On each side of a spraying drone, a hand-pulled index plunger keeps the liquid tank from lifting off, and this part fixes the plunger to the frame beam. The beam's underside is flat and 16 mm wide, with M5 threads on its centre line 15 mm to each side of the plunger. The plunger lies square across the beam, its axis 12 mm below the underside; it has an M16 x 1.5 thread 26 mm long, and its hexagon must seat 3 mm inside the beam's outer face. The tank passes upward close to the beam's inner face, so nothing but the plunger may stand out there. A pitching full tank pushes the pin up with 86 N, 26 mm inboard of the beam's centre line. Make 6,000 a year, for use in pesticide mist.

A plain block is enough: 44 x 12 x 25 mm, sawn from 6061-T6 flat bar, drilled and tapped in a jig, then anodised. At 6,000 a year a casting would still need every hole machined.

The 12 mm width runs from the plunger's seat to 1 mm short of the beam's inner face, so the tank passes freely, and gives the M16 thread eight turns. The 25 mm height leaves 4 mm of metal above the plunger and 5 mm below. The 44 mm length puts 4.25 mm outside each screw hole, the same as between hole and thread.

Two screws pass up through the block into the beam. When the tank lifts, it presses the block against the beam. It also tips it about the block's inner edge, 7 mm from the screws: 86 x 19 / 7 = 233 N, shared by two M5 screws, which is little.

The part in build123d (millimetres):

```python
"""Lock block. For the right beam: origin on the plunger's axis, in the outer face."""

import math
from build123d import *

def tan(degrees):
    return math.tan(math.radians(degrees))


def oblong(x0, x1, y0, y1, *radius):
    return [(x0, y0, *radius), (x1, y0, *radius), (x1, y1, *radius), (x0, y1, *radius)]


ARM_Z = 255
DRAFT = 1
CLEAR = {2.5: 2.9, 3: 3.4, 4: 4.5, 5: 5.5, 6: 6.6}  # ISO 273 medium clearance holes
LOCK_X = -34
LOCK_Z = 208
BEAM_Y = 87
BEAM_H = 70
BEAM_BOTTOM = ARM_Z - BEAM_H / 2
LOCK_BLOCK, LOCK_FACE, LOCK_SCREWS = (44, 12, 25), 92, (LOCK_X - 15, LOCK_X + 15)
PLUNGER_D = 16


def outline(points):
    """A face with these corners; a third number rounds that corner."""
    with BuildSketch() as face:
        turn = sum(p[0] * q[1] - q[0] * p[1] for p, q in zip(points, [*points[1:], points[0]]))
        Polygon(*[p[:2] for p in (points if turn > 0 else points[::-1])], align=None)
        for x, y, radius in (p for p in points if len(p) > 2):
            fillet(face.vertices().sort_by_distance((x, y, 0))[0], radius)
    return face.sketch


def inset(points, by):
    """The corners of an outline whose sides are moved inward."""
    corners = [Vector(*p[:2]) for p in points]
    hand = math.copysign(1, sum(p.cross(q).Z for p, q in zip(corners, corners[1:] + corners[:1])))
    out = []
    for k, p in enumerate(corners):
        a, b = (p - corners[k - 1]).normalized(), (corners[(k + 1) % len(corners)] - p).normalized()
        q = p + Vector(-a.Y - b.Y, a.X + b.X) * (hand * by / (1 + a.dot(b)))
        out.append((q.X, q.Y, *(max(r - by * math.copysign(1, hand * a.cross(b).Z), 0.5) for r in points[k][2:])))
    return out


def turned(profile, at=Plane.XY):
    """A solid of revolution about z through the corners (radius, z)."""
    with BuildPart() as part:
        with BuildSketch(Plane.XZ):
            add(outline(profile))
        revolve(axis=Axis.Z)
    return part.part.moved(at.location)


def peg(diameter, root, tip, draft=DRAFT, at=Plane.XY):
    """A round boss or core pin along z that narrows from root to tip."""
    return turned([(0, root), (diameter / 2, root), (diameter / 2 - abs(tip - root) * tan(draft), tip), (0, tip)], at)


def rod(diameter, start, end, at=Plane.XY):
    return peg(diameter, start, end, 0, at)


def slab(points, root, tip, draft=0, at=Plane.XY):
    """An outline drawn out along z from root to tip, narrowing by its draft."""
    with BuildPart() as part:
        with BuildSketch(Plane.XY.offset(root)):
            add(outline(points))
        if draft:
            with BuildSketch(Plane.XY.offset(tip)):
                add(outline(inset(points, abs(tip - root) * tan(draft))))
            loft(ruled=True)
        else:
            extrude(amount=tip - root)
    return part.part.moved(at.location)


ACROSS = Plane.XZ  # sketches in (x, z); its normal is -y, toward the right side

(length, width, height), top = LOCK_BLOCK, BEAM_BOTTOM - LOCK_Z
with BuildPart() as block:
    add(slab(oblong(-length / 2, length / 2, 0, width), top - height, top))
    add(rod(PLUNGER_D, -width, 0, ACROSS), mode=Mode.SUBTRACT)
    with Locations(*[(x - LOCK_X, LOCK_FACE - BEAM_Y, top) for x in LOCK_SCREWS]):
        Hole(CLEAR[5] / 2)

result = block.part
```
